The fixed core of a drone's lift motor, between its mount and the spinning parts. Heights are from the mounting face, on the motor's axis.
- Mount: four M5 screws from below on a 50 mm circle, and a 31.8 mm centring spigot, 1.8 mm high.
- Two 6002 bearings (32 by 9) at heights 3 to 12 and 43 to 52. The lower one must slide, since a spring washer preloads it from below; the upper one takes the rotor's upward pull of 218 N.
- Stator: bore 38, at heights 14 to 48, held against 11 N m. Its windings, from 26 mm off the axis outward, hang down to height 10.5.
- Three motor leads pass down at 26 mm from the axis, in a space 23 by 8.
- The spinning bell's collar, 20 mm across, comes down inside to height 52. The bell's screw bosses, 16 mm off the axis, come down to height 56.
- Hot windings, dust, damp.
- 16,000 a year.

Stator and both bearings must share one axis, while the rest only has to be stiff and carry heat. So I die cast the shape in A380 with stock on the seats, 0.5 mm on the flat ones and, with the draft, 0.4 to 1.6 mm a side on the round ones, and turn only those.

A flanged tube does it. The stator slides over the top on to a ledge at 14 mm, with 0.1 mm on the diameter for adhesive. At 11 N m the bond sees 580 N over π × 38 × 34 mm², only 0.14 MPa.

The bore is cut in one chucking from below: 32.02 mm where the lower bearing slides, 31.98 where the upper one is pressed. Above that bearing a shoulder narrows the bore to 28 mm. The rotor pulls upward, so the thrust goes into solid metal and not into the press fit, and the bell's collar still has room.

The 3.5 mm flange has four bosses that give the M5 threads 9 mm, and a notch in its rim for the leads.

The model, in FreeCAD:

```python
"""Motor base. The mounting face, from which the brief counts its heights, lies at z = 24."""

import math
import FreeCAD as App
import Part
from FreeCAD import Vector


def tan(angle):
    return math.tan(math.radians(angle))


def polar(radius, angle):
    return radius * math.cos(math.radians(angle)), radius * math.sin(math.radians(angle))


def corners(x, y, centre=(0, 0)):
    return [(centre[0] + a * x, centre[1] + b * y) for a, b in ((1, 1), (-1, 1), (-1, -1), (1, -1))]


MOUNT_Z = (21, 24)
PHASE_Y = 26
PHASE_ROOM = (11.5, 3.9)
BEARING_D, BEARING_W, BEARING_Z = 32, 9, (27, 67)  # 6002
BASE_R, BASE_FOOT, BASE_TOP = 32, 3.5, 78
MOTOR_SCREWS = [polar(25, a) for a in range(45, 360, 90)]
STATOR_BORE = 38
STATOR_Z = (38, 72)


def outline(x, y, centre, radius, z):
    """A rectangle of half sizes x and y, with rounded corners."""
    arcs = []
    for i, (cx, cy) in enumerate(corners(x - radius, y - radius, centre)):
        turns = [polar(radius, 90 * i + a) for a in (0, 45, 90)]
        arcs.append([Vector(cx + dx, cy + dy, z) for dx, dy in turns])
    edges = []
    for arc, following in zip(arcs, arcs[1:] + arcs[:1]):
        edges.append(Part.Arc(*arc).toShape())
        edges.append(Part.LineSegment(arc[2], following[0]).toShape())
    return Part.Wire(edges)


def prism(x, y, centre, start, end, radius, draft):
    """Feature: a rounded rectangle drawn from one level to another, narrowing by its draft."""
    lean = abs(end - start) * tan(draft)
    first = outline(x, y, centre, radius, start)
    last = outline(x - lean, y - lean, centre, radius - lean, end)
    return Part.makeLoft([first, last], True, True)


def rounds(places, d, start, end, draft=0):
    """Feature: round bosses of diameter d at start, narrowing toward end by their draft."""
    height = end - start
    if draft:
        return [Part.makeCone(d / 2, d / 2 - height * tan(draft), height, Vector(x, y, start)) for x, y in places]
    return [Part.makeCylinder(d / 2, height, Vector(x, y, start)) for x, y in places]


def turned(profile):
    """Feature: a profile of (radius, height) revolved about the z axis."""
    points = [Vector(r, 0, z) for r, z in profile]
    section = Part.Face(Part.makePolygon(points + points[:1]))
    return section.revolve(Vector(0, 0, 0), Vector(0, 0, 1), 360)


def base_seats():
    """The base's turned lines in (radius, z), each from its open end: the stator's seat, and the bore that is loose for the lower bearing and tight for the upper."""
    foot, lip, tube = MOUNT_Z[1], BEARING_Z[1] + BEARING_W, STATOR_BORE / 2 - 0.05
    loose, tight = BEARING_D / 2 + 0.01, BEARING_D / 2 - 0.01
    return ([(tube - 0.8, BASE_TOP), (tube, BASE_TOP - 0.8), (tube, STATOR_Z[0])],
            [(loose + 0.5, foot), (loose, foot + 0.5), (loose, BEARING_Z[1] - 2), (tight, BEARING_Z[1] - 1), (tight, lip), (14, lip), (14, BASE_TOP)])


foot, (outer, inner) = MOUNT_Z[1], base_seats()
tube, seat = outer[-1]
inside = outer[::-1] + inner[::-1]

part = turned([(BASE_R, foot), (BASE_R - 0.15, foot + BASE_FOOT), (21.9, foot + BASE_FOOT), (21.5, seat), *inside])
part = part.fuse(rounds(MOTOR_SCREWS, 10.4, foot + 1, foot + 9, 2)).removeSplitter()
part = part.cut(prism(PHASE_ROOM[0], 10, (0, PHASE_Y - PHASE_ROOM[1] + 10.2), foot - 1, foot + BASE_FOOT + 0.1, 3, -2))
part = part.cut(rounds(MOTOR_SCREWS, 5, foot, foot + 9))

result = part.removeSplitter()
Part.show(result)
```
